One cross pin low in a clockwork toy's motor has two jobs: it anchors the mainspring, and its ends steer two walking strips.

Take x along the pin from the motor's middle. Two steel plates, 0.6 mm thick, have their inner faces at x = ±6.3 and 2 mm holes for the pin. The second plate is lowered over it and four shafts at once, and the plates must not clamp it. The mainspring's eye, 3.1 mm in bore, sits between x = -6 and -0.5 and pulls with up to 52 N when someone overwinds the toy. Outside the plates, a strip 0.8 mm thick runs at x = ±15.3. Its slot is 2.1 mm wide, it slides along and tilts with each step, and it pushes with up to 6.3 N when its lower end is blocked. Covers stand at x = ±19.9.

Lightly oiled, indoors. We build 16,000 motors a year.

Both jobs fit one stepped pin, headed from C10C wire with its ends extruded thinner.

The middle is 3 mm thick, to fill the spring's eye, and 12.3 mm long, which leaves 0.15 mm to each plate. The spring's 52 N bends it with 52 x 3.35 x 9.85 / 13.2 = 130 N mm, or 49 MPa, which mild steel carries easily.

The ends are 1.95 mm, so the same diameter fits the plates' holes and the strips' slots. They run out to x = ±17.5, past the strips and clear of the covers. A strip's 6.3 N on the 8.4 mm overhang gives about 73 MPa.

Each end has a 0.5 mm point that finds its hole when the second plate is lowered over several shafts at once. The edges of the thick part are chamfered by 0.3 mm.

The model, in build123d:

```python
"""Guide pin. A pillar between the plates: it anchors the mainspring, and its ends guide the walking strips.
It is drawn along Z, which is the brief's x; the origin is the motor's middle."""

from build123d import *

FRAME_IN = 6.3
END_PLAY = 0.15
PIVOT_PLAY = 0.05
PIVOT_POINT = 0.5
LEAD_IN = 0.3
PIVOT_HOLE = 2
GUIDE_D = 3
GUIDE_END = 17.5
SHOULDER = FRAME_IN - END_PLAY
PIVOT_D = PIVOT_HOLE - PIVOT_PLAY


def spindle(body, end):
    """A shaft with a pointed pivot at each end."""
    with BuildPart() as shaft:
        Cylinder(PIVOT_D / 2, 2 * end)
        chamfer(shaft.edges().filter_by(GeomType.CIRCLE), PIVOT_POINT)
        Cylinder(body / 2, 2 * SHOULDER)
    return shaft.part


with BuildPart() as pin:
    add(spindle(GUIDE_D, GUIDE_END))
    chamfer(pin.edges().filter_by(GeomType.CIRCLE).group_by(SortBy.RADIUS)[-1], LEAD_IN)

result = pin.part
```
